The part carries one propeller motor of a small quadcopter on two clamps that grip its arm. Positions are in mm from the motor's axis, x along the arm.

- Motor: base 25 across, with four M3 threads at 45, 135, 225 and 315 degrees, on circles of 16, 19, 16 and 19 diameter. The base is open between these four spokes, and cooling air must pass there. The shaft's end, with a 6 mm clip, lies in the middle of the underside.
- Clamps: each 6 wide, centred at x = ±18. M2.5 screws at (±18, ±10.5) hold the part down with 300 N each. Locating pegs of 2 mm diameter stand at (±18, ±5).
- Load: 5.6 N of thrust upward and 0.09 N m about the motor's axis.
- Greenhouse air, with mist.
- Each aircraft has four; 100 a year.

Between the clamps this is a short beam. With the thrust in the middle of a 36 mm span the moment is 5.6 x 36 / 4 = 50 N mm. Across the centre the holes leave 10.5 mm of width, so a 1 mm plate sees about 29 MPa. 7075-T6 yields near 500, and 1 mm is enough.

The outline, 43 x 28 mm with 3.5 mm corners, follows the clamp screws with 3.5 mm from their centres to the edge. Inside it are a 7.5 mm hole under the shaft's end, four 3.4 mm holes for the motor and four 5 mm vents. The vents sit at 0, 90, 180 and 270 degrees, under the openings in the motor's base, and keep at least 2 mm of metal to the holes beside them. Holes of 2.3 mm take the pegs.

All features go through a flat sheet, so it is laser-cut, tumbled to break the edges and anodised against the mist.

The model, in FreeCAD:

```python
"""Motor plate."""

import math
import FreeCAD as App
import Part
from FreeCAD import Vector

CLEAR = {2: 2.4, 2.5: 2.9, 3: 3.4}
CLAMP_PITCH = 21
PEG_PITCH = 10
PEG_HOLE = 2.3
MOUNT_SPAN = 36
PLATE_T, PLATE_EDGE, PLATE_BORE = 1, 3.5, 7.5
PLATE_VENT = 5
PLATE_VENT_R = 8.5
MOTOR_HOLES = [(r * math.cos(math.radians(a)), r * math.sin(math.radians(a))) for r, a in ((8, 45), (9.5, 135), (8, 225), (9.5, 315))]


def square(pitch, other=None):
    return [(sx * pitch / 2, sy * (other or pitch) / 2) for sx in (1, -1) for sy in (1, -1)]


MOUNT_HOLES, MOUNT_PEGS = square(MOUNT_SPAN, CLAMP_PITCH), square(MOUNT_SPAN, PEG_PITCH)


def holes(diameter, points):
    return [Part.makeCylinder(diameter / 2, PLATE_T + 2, Vector(x, y, -1)) for x, y in points]


def mount_outline():
    """The plate's outline, with the holes for the clamps' screws and pegs."""
    length, width = MOUNT_SPAN + 2 * PLATE_EDGE, CLAMP_PITCH + 2 * PLATE_EDGE
    outline = Part.makeBox(length, width, PLATE_T, Vector(-length / 2, -width / 2, 0))
    corners = [e for e in outline.Edges if e.BoundBox.ZLength > PLATE_T / 2]
    outline = outline.makeFillet(PLATE_EDGE, corners)
    return outline.cut(holes(CLEAR[2.5], MOUNT_HOLES) + holes(PEG_HOLE, MOUNT_PEGS))


vents = [(PLATE_VENT_R, 0), (0, PLATE_VENT_R), (-PLATE_VENT_R, 0), (0, -PLATE_VENT_R)]

plate = mount_outline().cut(
    holes(PLATE_BORE, [(0, 0)])
    + holes(PLATE_VENT, vents)
    + holes(CLEAR[3], MOTOR_HOLES)
)

result = plate
Part.show(result)
```
